A cable drum on a rail cart needs its driven side wall. The drum winds 55 m of rubber cable, up to 17.9 mm thick, on a 245 mm barrel with 208 mm between the walls. There is no level winder: count on 85 % of a level fill, and on turns heaping up to 10 mm higher in the middle.

Everything is on the drum's axis. The barrel is welded to the inner face. On the outer face sit a flange bearing, with a 100 mm spigot and four M12 bolts on a 120 mm circle, and a ring 380 x 240 x 8 mm that brings in 25 N m through four M6 bolts on a 262 mm circle. Both sets stand at 45°. Magnets pass 3 mm from that ring, and a dust guard of 195 mm outer radius is welded on round it. Once the barrel is on, no nut can be reached inside. The floor is 242 mm below the axis. We make 60 a year.

How high does the cable climb? Its volume is 55,000 x 17.9² / 0.85 = 20.7 million mm³. Over 208 mm of width that fills the drum to a radius of 216, or 226 if it heaps. I make the wall 470 in diameter: 9 mm more than the heap, and 7 mm clear of the floor.

The M12 holes open into the closed barrel, where no nut can be held. The M6 holes come out 8.5 mm outside the barrel, among the turns of cable, where a nut would chafe them. So all eight are tapped in the wall. The M6 screws must be no longer than 20 mm, which is ring and wall together, or their ends cut into the live cable; I use 16 mm, which puts 8 mm in the wall. A thickness of 12 mm gives the M12 bolts one diameter of thread. It also makes a stiff, flat seat for the ring, which runs only 3 mm from the magnets. The torque is small: 25 N m on a 131 mm radius is 190 N over four screws.

The bore is 100.4 mm, so the bearing's spigot centres the drum with little play. I laser-cut the disc from S235, which welds readily to the barrel, and drill the threaded holes in a jig.

The model, in FreeCAD:

```python
"""Drive cheek."""

import math
import FreeCAD as App
import Part
from FreeCAD import Vector

CHEEK_D = 470
CHEEK_T = 12
UNIT_PILOT_D = 100
UNIT_PCD = 120
DISC_PCD = 262


def polar(r, angle):
    return r * math.cos(math.radians(angle)), r * math.sin(math.radians(angle))


def bolt_circle(pcd, count, start=0):
    return [polar(pcd / 2, start + k * 360 / count) for k in range(count)]


DISC_HOLES = bolt_circle(DISC_PCD, 4, 45)
UNIT_HOLES = bolt_circle(UNIT_PCD, 4, 45)


def holes(points, d):
    return [Part.makeCylinder(d / 2, CHEEK_T + 2, Vector(x, y, -1)) for x, y in points]


def unit_seat():
    pilot = Part.makeCylinder(UNIT_PILOT_D / 2 + 0.2, CHEEK_T + 2, Vector(0, 0, -1))
    return [pilot] + holes(UNIT_HOLES, 12)


cheek = Part.makeCylinder(CHEEK_D / 2, CHEEK_T)
cheek = cheek.cut(unit_seat() + holes(DISC_HOLES, 6))

result = cheek
Part.show(result)
```
